The round pedestal of a robot needs a flat place for its plugs. Design the frame that gives a flat connector plate its seat on the curved wall.

Sizes are from the drum's axis and the middle of its window.

- Drum: steel, 530 mm outside, wall 10 mm, with a sharp-cornered window 150.4 mm high and 200.4 mm wide at the inner face; its sides are radial, so it is about 208 mm wide at the outer face.
- Connector plate: 206 x 158 x 5 mm, with holes for M5 screws at ±75 mm across and ±70 mm in height.
- Sockets and hose nuts behind the plate need a clear opening of 160 x 110 mm.
- The plate must lie clear of the drum.
- Plugs are pulled by hand with up to 200 N. The drum carries up to 15 kN m of tilt, and the window interrupts its wall.
- Surroundings: coolant mist. Quantity: 150 a year.

A closed frame both seats the plate and edges the window. Rectangular tube of 200 x 150 x 10 mm in S355 has this shape already, so the part is two square saw cuts and four threads, and it welds to the drum.

The tube needs another window than the brief's. Tube may come 1% over size, 202 x 151.5 mm, and does not enter one of 200.4 x 150.4 mm. Sharp corners would also stand 6.5 mm off the tube's rounded ones, too wide a gap for the weld. The drum's designer is therefore asked for a window 0.4 mm wider and higher than the tube's largest size, with the smallest corner radius measured on it. For tube of nominal size that is 200.4 x 150.4 mm with corners of 15 mm, and for the largest 202.4 x 151.9 mm. A year's frames take only about 7 m of tube, so it is bought and measured before the drums are cut.

The drum's curve sets the length. Its outer face lies 265 mm from the axis in the middle of the window, so the frame's front at 275 mm stands 10 mm clear. At the window's sides the inner face has fallen back to about 235 mm. The frame therefore starts at 232 mm and passes right through the wall there. That makes 43 mm.

The 10 mm wall matches the drum's and leaves an opening of 180 x 130 mm. The M5 threads, 11 mm deep, sit in the middle of the upper and lower walls with 2.5 mm of steel on either side.

CAD program (FreeCAD, mm):

```python
"""Connector frame. Its z runs outward through the middle of the window, from the frame's back end, 232 mm from the drum's axis."""

import FreeCAD as App
import Part
from FreeCAD import Vector

PITCH = {3: 0.5, 4: 0.7, 5: 0.8, 6: 1, 8: 1.25, 10: 1.5, 12: 1.75, 16: 2, 20: 1.5, 32: 1.5}


def corners(x, y, about=(0, 0)):
    return [(about[0] + a * x, about[1] + b * y) for a in (-1, 1) for b in (-1, 1)]


PORT_W = 200
PORT_H = 150
PORT_WALL = 10
PORT_R = 15
PORT_FROM = 232
PORT_TO = 275
PORT_SCREWS = corners(75, PORT_H / 2 - PORT_WALL / 2)


def rounded_box(width, height, depth, radius):
    box = Part.makeBox(width, height, depth, Vector(-width / 2, -height / 2, 0))
    upright = [e for e in box.Edges if e.BoundBox.ZLength > depth / 2]
    return box.makeFillet(radius, upright)


def drill(shape, points, z, diameter, depth):
    holes = [Part.makeCylinder(diameter / 2, depth, Vector(x, y, z - depth)) for x, y in points]
    return shape.cut(holes)


def tap(shape, points, z, size, depth):
    shape = drill(shape, points, z, size, depth)
    return drill(shape, points, z, size - PITCH[size], depth + 2 * PITCH[size])


length = PORT_TO - PORT_FROM
frame = rounded_box(PORT_W, PORT_H, length, PORT_R)
frame = frame.cut(rounded_box(PORT_W - 2 * PORT_WALL, PORT_H - 2 * PORT_WALL, length, PORT_R - PORT_WALL))
frame = tap(frame, PORT_SCREWS, length, 5, 11)

result = frame.removeSplitter()
Part.show(result)
```
